Right front arm of a folding quadcopter; it carries a rotor motor, a lamp and the front landing foot. Datum: hinge axis; x to the motor, y outboard, z up from the root's underside.
- Hinge: 2.6 mm pin; 7.5 mm washer at z 10.4; elsewhere the body's two ledges leave z −0.2 to 9.0; over the folded arm they end slantwise, at x 14 on its axis and x 17 at y −4.3. A 6.0 mm journal enters to z 0.5. A 5.9 mm sliding cam has 1.8 mm keys to radius 4.5 at 80° and 170°; its 5.8 mm spring pushes up at z 9.3.
- Motor: axis x 76.7, base 15.4 mm at z 11.3, three M1.6 on 12 mm, wires at x 71.1.
- Lamp board: 17.4 × 0.8 mm, top z 4.2.
- Closing strip below: 1.4 mm screws at x 26 and 62, y 1.
- Five wires and an antenna lead leave round the hinge. Antenna: 34 × 3.6 × 0.6 mm, upright, behind a glued cover 1.1 mm thick.
- Ground z −41.5, where the body stands on four feet of its own; foot beyond x 85.
- Loads: 15 N push at the motor against a stop at x 10.7, 12 N landing, 1.5 N thrust, at worst 1.9 N on a full battery.
- 60,000 a year.

Six leads have to get from pod and foot to the hinge, so the arm is a channel open below: they are laid in, and the mould's core leaves the same way. It is injection moulded in PC-ABS, which takes knocks, with walls of 1.1 mm along the beam and 0.9 mm between the hub's bore and the wires.

The root is 8.8 mm high to turn in its 9.2 mm gap. Beyond it the beam deepens to about 14 mm, where a landing bends it hard, and falls to 10 mm at the pod. The hub has a 6.2 mm bore with two keyways, and a small nose in its roof centres the spring. The wires run in a groove round the inboard side, away from the keys.

The leg starts 9.4 mm beyond the motor axis and tapers from 10.8 to 7.2 mm wide. Its sole ends at z −40.9, 0.6 mm off the ground, so that the body stands on its own feet. It is hollow at the back for the antenna, and a slit in the root lets the lead in with its plug on.

The 15 N push becomes 15 × 76.7/10.7 = 108 N on the outboard side wall, so that wall is thickened from the hinge to x 13, past the stop. A thickening that ended at x 7 would be 3.7 mm short of the stop and leave only 1.1 mm to take the push. Its inner face runs on at y 4, and beyond x 8 it starts at z 1.3 to clear the closing strip. The wall is 2.1 mm thick at the stop and (2.1/1.1)² = 3.6 times as strong in bending as one of 1.1 mm. Below z 1.3 it stays 1.1 mm thick, with the strip's edge 0.1 mm behind it. That is to be tested.

The model, in CadQuery:

```python
"""Front arm right."""

import math
import cadquery as cq

wall = 1.2
thin_wall = 1.1
draft = 0.7
play = 0.1  # round a piece that is let into another
small_bore = 1.15
pilot_lean = 0.5
small_boss_d = 3.2
deck_under = 40.1
deck_top = deck_under + wall
root_lift = 0.2
root_r, root_h, hub_r, hub_h, hub_bore, race_r = 6.2, 8.8, 4, 10.4, 6.2, 5.15
pin_d = 2.6
cam_turn = 125
key_w, key_r, key_turn = 1.8, 4.5, 45
front_arm = dict(length=76.7, step=18.3, skew=0.3, under=(-1.8, 1.3), edge=(10.3, 8.8), ridge=(12.1, 11.2), screws=(26, 62))
beam_inner, beam_outer_end, step_run = -4.3, 5.8, 1.6
pod_r = 10.3
pod_h = 11
ring_r = 9.15
leg_top, leg_knee, leg_front, leg_y, leg_sole_z = 9.1, 5.5, 9.4, -1.4, 0.6
leg_knee_size, leg_sole_size, leg_facet = (6.3, 10.8), (4.2, 7.2), 1.2
antenna_hole = (3.2, 2.4)
antenna_slit = (151, 163)
light_t = 0.8
base_d = 15.4
base_sunk = 1
motor_circle = 12
lead_hole = (-5.6, 2.6)  # x, diameter

FRONT, SIDE = "XZ", "YZ"  # sketches (x, z) with depth along -y, and (y, z) with depth along +x


def slope(degrees):
    return math.tan(math.radians(degrees))


def outline(corners, inset=0.0, on="XY", offset=0.0):
    """A closed wire through the corners (x, y, radius), its sides moved in by inset."""
    count, spots = len(corners), [cq.Vector(c[0], c[1]) for c in corners]
    hand = math.copysign(1, sum(spots[k - 1].cross(spots[k]).z for k in range(count)))
    ways = [(spots[(k + 1) % count] - spots[k]).normalized() for k in range(count)]
    bends = []
    for k, corner in enumerate(corners):
        a, b = ways[k - 1], ways[k]
        turn = a.cross(b).z
        at = spots[k] + (b - a) * (inset * hand / turn)
        if len(corner) < 3:
            bends.append((at, None, at))
            continue
        r = max(corner[2] - math.copysign(1, turn * hand) * inset, 0.2)
        half = math.acos(a.dot(b)) / 2
        bends.append((at - a * (r * math.tan(half)), at + (b - a).normalized() * (r * (1 / math.cos(half) - 1)), at + b * (r * math.tan(half))))
    first = bends[0][0]
    path = cq.Workplane(on).workplane(offset=offset).moveTo(first.x, first.y)
    for k, (start, middle, end) in enumerate(bends):
        if k > 0:
            path = path.lineTo(start.x, start.y)
        if middle is not None:
            path = path.threePointArc(middle, end)
    return path.close()


def whole(half):
    """The corners of a symmetric outline from those of its half."""
    return [*half, *[(-x, *rest) for x, *rest in reversed(half)]]


def oblong(width, height, r=0, at=(0, 0)):
    return [(at[0] + i * width / 2, at[1] + j * height / 2, *([r] if r else [])) for i, j in ((1, -1), (1, 1), (-1, 1), (-1, -1))]


def polar(r, degrees, at=(0, 0)):
    return (at[0] + r * math.cos(math.radians(degrees)), at[1] + r * math.sin(math.radians(degrees)))


def turned_plane(degrees, x=0):
    """A level plane at x, turned about z."""
    return cq.Plane((x, 0, 0), (*polar(1, degrees), 0), (0, 0, 1))


def ruled_loft(*outlines):
    return cq.Workplane(obj=cq.Solid.makeLoft([o.val() for o in outlines], True))


def taper(corners, start, end, inset=0.0, lean=draft, on="XY"):
    """A drafted extrusion: full size at start, narrower toward end."""
    return ruled_loft(outline(corners, inset, on, start), outline(corners, inset + abs(end - start) * slope(lean), on, end))


def across(corners, start, end, on=SIDE):
    """A straight extrusion of a profile."""
    return outline(corners, on=on, offset=start).extrude(end - start)


def pegs(places, d, start, end, lean=draft):
    """Round bosses or holes: diameter d at end, wider toward start."""
    h, way = abs(end - start), cq.Vector(0, 0, math.copysign(1, end - start))
    bases = [cq.Vector(x, y, start) for x, y in places]
    if lean:
        solids = [cq.Solid.makeCone(d / 2 + h * slope(lean), d / 2, h, b, way) for b in bases]
    else:
        solids = [cq.Solid.makeCylinder(d / 2, h, b, way) for b in bases]
    return cq.Workplane("XY").newObject(solids)


def pilots(places, d, mouth, end):
    """Holes for thread-forming screws: diameter d at the mouth, a little less at the floor."""
    return pegs(places, d - 2 * abs(end - mouth) * slope(pilot_lean), mouth, end, pilot_lean)


def turned(profile):
    """A profile (radius, z) revolved about z."""
    return outline(profile, on=FRONT).revolve(360, (0, 0, 0), (0, 1, 0))


def below(line, floor=-5):
    return [*line, (line[-1][0], floor), (line[0][0], floor)]


def beam_plan(arm):
    return [(0, beam_inner), (arm["length"], beam_inner), (arm["length"], beam_outer_end), (0, root_r)]


def slantwise(arm, profile):
    """The steps run slantwise across the beam, as the ledges end."""
    way = cq.Vector(arm["skew"], -1, 0)
    on = cq.Plane(cq.Vector(0, root_r, 0) - way * 8, (1, 0, 0), (0, -1, 0))
    return cq.Workplane(obj=cq.Solid.extrudeLinear(outline(profile, on=on).val(), [], way * 30))


def under_line(arm, lift=0.0):
    step, (deep, end) = arm["step"], arm["under"]
    return [(-15, lift), (step - step_run + 0.8 * lift, lift), (step + 0.8 * lift, deep + lift), (arm["length"] - pod_r - 6, end + lift), (arm["length"] + 30, end + lift)]


def under_z(arm, x):
    (x0, z0), (x1, z1) = under_line(arm)[2:4]
    return z0 + (z1 - z0) * min((x - arm["skew"] * root_r - x0) / (x1 - x0), 1)


def beam_form(arm, inset=0.0):
    """The beam with its chamfered back, open below."""
    step, length, sections = arm["step"], arm["length"] - pod_r, []
    for x in (-2, arm["length"] + 2):
        share = (x - step) / (length - step)
        edge, ridge = (a + (b - a) * share for a, b in (arm["edge"], arm["ridge"]))
        sections.append(outline([(8, -12), (8, edge - (ridge - edge) * 0.3), (-1.5, ridge, 3), (-8, ridge), (-8, -12)], inset, SIDE, x))
    return (
        ruled_loft(*sections)
        .cut(slantwise(arm, [(-15, root_h - inset), (step - step_run + 0.6 * inset, root_h - inset), (step - step_run + 6 + 0.6 * inset, root_h + 6 - inset), (-15, root_h + 6)]))
        .intersect(taper(beam_plan(arm), -6, 16, inset - 6 * slope(0.6), lean=0.6))
    )


def leg_section(arm, z):
    """Front, back and half width of the leg at a height."""
    sole_z = leg_sole_z - deck_top - root_lift
    share = (z - leg_knee) / (sole_z - leg_knee)
    deep, wide = (a + (b - a) * share for a, b in zip(leg_knee_size, leg_sole_size))
    front = arm["length"] + leg_front + 0.5 * share
    return front, front + deep, wide / 2


def leg_facets(front, back, half):
    """The leg's section: a facet at each front corner."""
    side = [(front, half - leg_facet, 0.5), (front + leg_facet, half, 0.5), (back, half, 0.9)]
    return [*[(x, leg_y + y, r) for x, y, r in side], *[(x, leg_y - y, r) for x, y, r in side[::-1]]]


def leg_outline(arm, z):
    return outline(leg_facets(*leg_section(arm, z)), offset=z)


def leg_back(arm):
    """The plane of the leg's back: x across, y down the leg, z outward."""
    top, low = (cq.Vector(leg_section(arm, z)[1], leg_y, z) for z in (leg_knee, leg_knee - 10))
    return cq.Plane(top, (0, -1, 0), cq.Vector(0, -1, 0).cross(low - top))


def leg_hatch():
    return whole([(leg_knee_size[1] / 2 - 1.35, 0.3, 0.6), (leg_sole_size[1] / 2 - 1.25, 45, 0.6)])


def leg_pocket(arm):
    """The antenna's room in the leg, with the seat for its cover and the way into the pod."""
    top, low = leg_knee - 0.35, leg_knee - 44
    sections = []
    for z in (top, low):
        front, back, half = leg_section(arm, z)
        sections.append(outline([(front + wall, leg_y - half + 1.9), (back - 0.5, leg_y - half + 1.8),
                                 (back - 0.5, leg_y + half - 1.8), (front + wall, leg_y + half - 1.9)], offset=z))
    return (
        taper(leg_hatch(), 0.3, -thin_wall, on=leg_back(arm), lean=2)
        .union(ruled_loft(*sections))
        .union(across(oblong(*antenna_hole, 0.3, (leg_y, top - antenna_hole[1] / 2 - 0.02)), arm["length"] + pod_r - 1.6, arm["length"] + leg_front + 2))
    )


def pod_top(arm):
    return arm["under"][1] + pod_h


def motor_screws(at=(0, 0)):
    return [polar(motor_circle / 2, 120 * k, at) for k in range(3)]


def wire_race(start, end, z, inset=0.0):
    """A sector round the hinge's hub, on the inboard side."""
    inner, outer, middle = hub_r + inset, race_r - inset, (start + end) / 2
    return (
        cq.Workplane("XY")
        .workplane(offset=z)
        .moveTo(*polar(inner, -start))
        .lineTo(*polar(outer, -start))
        .threePointArc(polar(outer, -middle), polar(outer, -end))
        .lineTo(*polar(inner, -end))
        .threePointArc(polar(inner, -middle), polar(inner, -start))
        .close()
    )


def cam_key(more=0.0):
    half, tip = key_w / 2 + more, key_r + 2 * more
    return [(2, -half), (tip, -half, 0.4), (tip, half, 0.4), (2, half)]


def arm_shape(arm):
    length, low, top = arm["length"], arm["under"][1], pod_top(arm)
    pod = [(length, 0)]
    room = (
        beam_form(arm, thin_wall)
        .cut(pegs([(0, 0)], 2 * hub_r - 0.12, 16, -6, lean=0.5))
        .cut(across(oblong(9, 10, at=(-1.5, 3)), -7, 16, on="XY"))
        .cut(taper([(2, 2.6), (8, 4.28), (8, 8), (2, 8)], -1, 16, lean=-0.5))  # thickens the outboard wall beside the hinge
        .cut(taper([(6, 4), (13, 4), (13, 8), (6, 8)], thin_wall + 0.2, 16, lean=-0.5))  # and on past the open arm's stop at x 10.7, clear of the closing strip
        .cut(across(oblong(2 * pod_r, 20, at=(length + 2.5, 0)), top - 2 * wall - 0.5, 20, on="XY"))
        .union(ruled_loft(wire_race(25, 150, -1), wire_race(25, 150, root_h - thin_wall, 0.07)))
        .union(pegs(pod, 2 * (ring_r - 0.04), low - 1, top - base_sunk - wall))
    )
    eye = pegs([(0, 0)], 2 * root_r - 0.18, 0, root_h, lean=0.6).union(pegs([(0, 0)], 2 * hub_r - 0.1, root_h, hub_h))
    cup = turned([(0, low), (pod_r, low, 0.45), (pod_r - 0.14, top, 0.6), (base_d / 2 + play, top), (base_d / 2 + play - 0.02, top - base_sunk), (0, top - base_sunk)])

    made = beam_form(arm).cut(slantwise(arm, below(under_line(arm), -20)))
    made = made.edges().filter(lambda e: e.Length() > 30 and e.Center().z > 4 and abs(e.Center().y) > 3.5).fillet(0.6)
    made = (
        made.cut(across(oblong(base_d + 2, 20, at=(length + 1, 0)), top - base_sunk - 0.3, 20, on="XY"))
        .union(eye)
        .union(cup.translate((length, 0, 0)))
    )
    front, back, half = leg_section(arm, leg_knee)
    leg = ruled_loft(
        leg_outline(arm, leg_sole_z - deck_top - root_lift),
        leg_outline(arm, leg_knee),
        outline(leg_facets(front + 0.05, back - 1.25, half - 0.5), offset=leg_top),
    )
    made = (
        made.union(leg)
        .union(taper(oblong(3, 7, at=(length + leg_front - 0.6, leg_y)), low + 0.5, leg_top - 0.2))
        .cut(room)
    )

    # bosses for the strip's screws and ribs that hold the light down
    for x in arm["screws"]:
        boss = pegs([(x, 1)], small_boss_d, 14, under_z(arm, x) + 2.3)
        made = made.union(boss.intersect(beam_form(arm, thin_wall / 2)))
    for k in (60, 135, 225, 300):
        made = made.union(taper(oblong(1.9, 1, at=(ring_r - 0.55, 0)), top - base_sunk - wall + 0.2, low + thin_wall + 1 + light_t, lean=0.5, on=turned_plane(k, length)))
    for x in arm["screws"]:
        made = made.cut(pilots([(x, 1)], small_bore, under_z(arm, x) + 2.3, under_z(arm, x) + 5.9))

    roof = hub_h - thin_wall
    made = made.cut(turned([(0, 0), (hub_bore / 2, 0), (hub_bore / 2 - roof * slope(0.5), roof), (1.9, roof), (1.8, roof - 0.7), (0, roof - 0.7)]))  # the nose centres the spring
    for way in (1, -1):
        made = made.cut(taper(cam_key(0.12), 0, root_h - thin_wall, lean=0.5, on=turned_plane(cam_turn + way * key_turn)))
    slit = [polar(hub_r + 0.1, 5 - antenna_slit[0]), polar(race_r - 0.1, 5 - antenna_slit[0]), polar(race_r - 0.1, -antenna_slit[0]), polar(root_r + 1, -antenna_slit[0]),
            polar(root_r + 1, -antenna_slit[1]), polar(hub_r + 0.1, -antenna_slit[1] - 3)]
    return (
        made.cut(pegs([(0, 0)], pin_d + 1.5 * play, hub_h, 0, lean=0))
        .cut(wire_race(95, 150, root_h - thin_wall, 0.07).extrude(thin_wall))
        .cut(pegs(motor_screws(pod[0]), 1.8, top, top - 3, lean=0))
        .cut(pegs(pod, 5, top, top - 3, lean=0))
        .cut(pegs([(length + lead_hole[0], 0)], lead_hole[1], top, top - 3, lean=0))
        .cut(leg_pocket(arm))
        .cut(taper(slit, root_h + 0.1, -0.1, lean=-0.5))
    )


result = arm_shape(front_arm)
```
